Deep in a furnace tube of 34 mm bore lies a loose heat plug of ceramic fibre, 60 mm long, and this piece carries it, sets how far it goes in, and lets a long hooked rod draw it out from the loading end. Take the plug's cold face as datum: a 4.5 mm hole runs through the plug 9 mm below the tube's axis, with an M4 nut at each face, and the tube's closed end is a flat face 229 mm away on the cold side, with a 6 mm gas hole at its centre. On the loading side the tube reaches up to 1,100 °C, under vacuum, nitrogen, argon or forming gas; plug and carrier together weigh about 50 g, and 60 carriers are made a year.

One bent rod can do all three jobs: a tail as the stop, a thread for the plug, and a crook as the handle. Part of it lies in the heated zone, so it is 4 mm rod of 310.

The tail runs 228 mm from the plug's cold face and ends 1 mm short of the closed end. It lies 9 mm below the axis, so it meets solid metal and never the gas hole. The M4 thread starts at the tail's end, because nuts and plug can only come on from there; the crook blocks the other way.

On the loading side the rod's centre line runs 45 mm out of the plug, turns up by 14 mm and comes back 16 mm. This leaves 10 mm between the two legs for the drawing hook, and 29 mm between tip and plug to get behind it. The turned-back tip keeps the hook from slipping off. Both bends have a centre-line radius of 6 mm.

The model, in CadQuery:

```python
"""Plug hook. The plug's rod: its tail finds the tube's closed end, and its crook looks toward the loading end.

Built about the rod's axis, with z = 0 at the plug's cold face; z runs toward the loading end, and x is up in the furnace.
"""

import cadquery as cq

HEATED_L = 900
TUBE_LEFT = -747
CAP_SPIGOT = 8
PLUG_L = 60
PLUG_X = (-HEATED_L / 2 - PLUG_L, HEATED_L / 2)
PLUG_ROD_D = 4
PLUG_ROD_BEND = 6
PLUG_TAIL_PLAY = 1
CROOK_L, CROOK_W, CROOK_TIP = 105, 14, 16
PLUG_TAIL = PLUG_X[0] - TUBE_LEFT - CAP_SPIGOT - PLUG_TAIL_PLAY
bend = PLUG_ROD_BEND
d = PLUG_ROD_D

path = (
    cq.Workplane("XZ")
    .moveTo(0, -PLUG_TAIL)
    .lineTo(0, CROOK_L - bend)
    .tangentArcPoint((bend, bend))
    .lineTo(CROOK_W - bend, CROOK_L)
    .tangentArcPoint((bend, -bend))
    .lineTo(CROOK_W, CROOK_L - CROOK_TIP)
)

result = cq.Workplane("XY", origin=(0, 0, -PLUG_TAIL)).circle(d / 2).sweep(path)
```
